- Job: the flexible toothed cup of a 100:1 strain wave gear. Its base drives the output.
- Datum: the base's seat on the output flange; distances run toward the motor.
- Ring gear: 202 teeth, module 0.3, tips 63.30, roots 64.10, from 22.5 to 34.5.
- Flexible bearing: 61.341 across, from 25 to 34. It springs the cup 0.30 out and in at its middle.
- Output flange: bore 20; eight M6 screws on a 30 mm circle from 0 degrees; four 3.01 mm pins on a 26 mm circle from 67.5, standing 2.5 out. A rim outside 51 mm reaches 1.5 from the seat.
- Clamp plate: 40 across, pressing from inside at 3 from the seat, with a 19.98 spigot.
- Torque: 157 N m peak, 284 N m in an emergency. Input up to 5,600 rpm, two flexures a turn.
- The shop only grinds hardened steel.
- Greased; 5,000 a year.

The cup must bend 11,200 times a minute and still carry 284 N m. It is forged from 42CrMo4, turned thin, drilled and hobbed soft, then tempered to 40 HRC, ground and peened. The teeth are hobbed small by their expected growth in the quench.

The wall is 0.38 mm thick, and 0.57 under the tooth roots at the bearing's middle. There the oval bends it by only 55 MPa, before the roots' notch effect; the emergency torque puts 125 MPa of shear in the plain wall. The diaphragm tapers from 0.5 mm at the boss, where that shear is highest, to the wall's 0.38. It clears the flange's rim by 1 mm.

There are 200 teeth, two fewer than the ring. Because the wall cones, the lift grows toward the mouth. The hob therefore sinks by 0.115 mm over the last 6.5 mm, so that the flanks bear over the whole width.

The boss is 3 mm thick and 40 across, with room for screws and pins. Its pin holes are chamfered to lead the pins in.

CAD program (CadQuery, mm):

```python
"""Flexspline. The thin cup, round as it is made, with a tooth on +x; the wave generator springs its mouth oval. Origin: the boss's seat on the output flange; +z points away from the motor, so the cup runs to z = -34."""

import math
import cadquery as cq

EDGE = 0.3  # edge break
CLEARANCE = {3: 3.4, 5: 5.5, 6: 6.6}
MODULE = 0.3
CUP_TEETH = 200
PRESSURE_ANGLE = 14.5  # of the hob; the shifted flanks lean 23 degrees
CUP_SHIFT = 5.5
CUP_TIP_D = 63.38
LEAD_L, LEAD_DROP, TIP_DROP = 6.5, 0.115, 0.07
OUTPUT_BORE = 20
CUP_CIRCLE, CUP_SCREWS, CUP_M = 30, 8, 6
DOWEL_CIRCLE, DOWELS, DOWEL_D = 26, 4, 3
OUTPUT_HOLE_ANGLE = 180 / CUP_SCREWS
DOWEL_ANGLE = 3 * OUTPUT_HOLE_ANGLE
CUP_L, CUP_WALL, CUP_CORNER_R = 34, 0.38, 1.5
DIAPHRAGM_T = 0.5  # at the boss; it tapers to the wall's thickness
BOSS_D = 40
BOSS_T, BOSS_FILLET = 3, 1
CUP_TOOTH_W, CUP_RAMP_L, CUP_MOUTH_EDGE = 11.5, 3, 0.2
WAVE_D = 61.341


def broken(corners):
    """Corners (r, z), with ("C", chamfer) or ("R", radius) as a third item, as points (r, z, whether an arc ends there)."""
    points = []
    for k, (r, z, *finish) in enumerate(corners):
        if not finish:
            points.append((r, z, False))
            continue
        (kind, size), here = finish[0], cq.Vector(r, z)
        back, on = ((cq.Vector(*corners[n % len(corners)][:2]) - here).normalized() for n in (k - 1, k + 1))
        leg = size if kind == "C" else size / math.tan(math.acos(back.dot(on)) / 2)
        start, end = here + back * leg, here + on * leg
        points += [(start.x, start.y, False), (end.x, end.y, kind == "R")]
    return points


def half_section(corners):
    """The outline of a turned piece, in the XZ plane."""
    points = broken(corners)
    outline = cq.Workplane("XZ").moveTo(*points[0][:2])
    for r, z, arc in points[1:]:
        if arc:
            outline = outline.tangentArcPoint((r, z), relative=False)
        else:
            outline = outline.lineTo(r, z)
    return outline.close()


def flank_angle(teeth, shift, diameter):
    """Half the angle that a tooth of the cup, or a gap of the ring, spans at a diameter."""
    alpha = math.radians(PRESSURE_ANGLE)
    there = math.acos(MODULE * teeth * math.cos(alpha) / diameter)
    return (math.pi / 2 + 2 * shift * math.tan(alpha)) / teeth + math.tan(alpha) - alpha - math.tan(there) + there


def both_flanks(flank, middle):
    """The corners of a gap about the angle middle, from one flank's (diameter, angle off the middle). Flanks this short are straight within 2 microns."""
    turned = [(d, middle - angle) for d, angle in flank] + [(d, middle + angle) for d, angle in flank[::-1]]
    return [(d / 2 * math.cos(angle), d / 2 * math.sin(angle)) for d, angle in turned]


def cup_gap_outline(drop):
    """One gap of the cup, on +x, from its root to past the tips, where the hob has sunk by drop."""
    shift = CUP_SHIFT - drop / MODULE
    diameters = (MODULE * (CUP_TEETH - 2.5 + 2 * shift), CUP_TIP_D + MODULE / 4 - drop)
    return both_flanks([(d, math.pi / CUP_TEETH - flank_angle(CUP_TEETH, shift, d)) for d in diameters], 0)


def flexspline_section():
    bore, wall, band = WAVE_D / 2, WAVE_D / 2 + CUP_WALL, CUP_TOOTH_W - CUP_L
    return [
        (OUTPUT_BORE / 2, 0, ("C", EDGE)),
        (BOSS_D / 2, 0, ("C", EDGE)),
        (BOSS_D / 2, DIAPHRAGM_T - BOSS_T, ("R", BOSS_FILLET)),
        (wall, CUP_WALL - BOSS_T, ("R", CUP_CORNER_R + CUP_WALL)),
        (wall, band + CUP_RAMP_L),
        (CUP_TIP_D / 2 - TIP_DROP, band),
        (CUP_TIP_D / 2, LEAD_L - CUP_L),
        (CUP_TIP_D / 2 - TIP_DROP, -CUP_L, ("C", EDGE)),
        (bore, -CUP_L, ("C", CUP_MOUTH_EDGE)),
        (bore, -BOSS_T, ("R", CUP_CORNER_R)),
        (OUTPUT_BORE / 2, -BOSS_T, ("C", EDGE)),
    ]


def cup_gap():
    """The hob's way through one gap: parallel to the axis at the inner end, and sinking toward the mouth."""
    sections = []
    for height, drop in ((0, LEAD_DROP), (LEAD_L, 0), (CUP_TOOTH_W + CUP_RAMP_L, 0)):
        corners = [cq.Vector(x, y, height - CUP_L) for x, y in cup_gap_outline(drop)]
        sections.append(cq.Wire.makePolygon(corners, close=True))
    return cq.Solid.makeLoft(sections, True)


gap = cup_gap()
gaps = (
    cq.Workplane("XY")
    .polarArray(0, 180 / CUP_TEETH, 360, CUP_TEETH)
    .eachpoint(lambda loc: gap.moved(loc))
)

cup = (
    half_section(flexspline_section())
    .revolve(360, (0, 0, 0), (0, 1, 0))
    .faces(">Z")
    .workplane(origin=(0, 0, 0))
    .polarArray(CUP_CIRCLE / 2, 0, 360, CUP_SCREWS)
    .hole(CLEARANCE[CUP_M])
    .faces(">Z")
    .workplane(origin=(0, 0, 0))
    .polarArray(DOWEL_CIRCLE / 2, DOWEL_ANGLE, 360, DOWELS)
    .cskHole(DOWEL_D, DOWEL_D + 2 * EDGE, 90)
    .cut(gaps)
)

result = cup
```
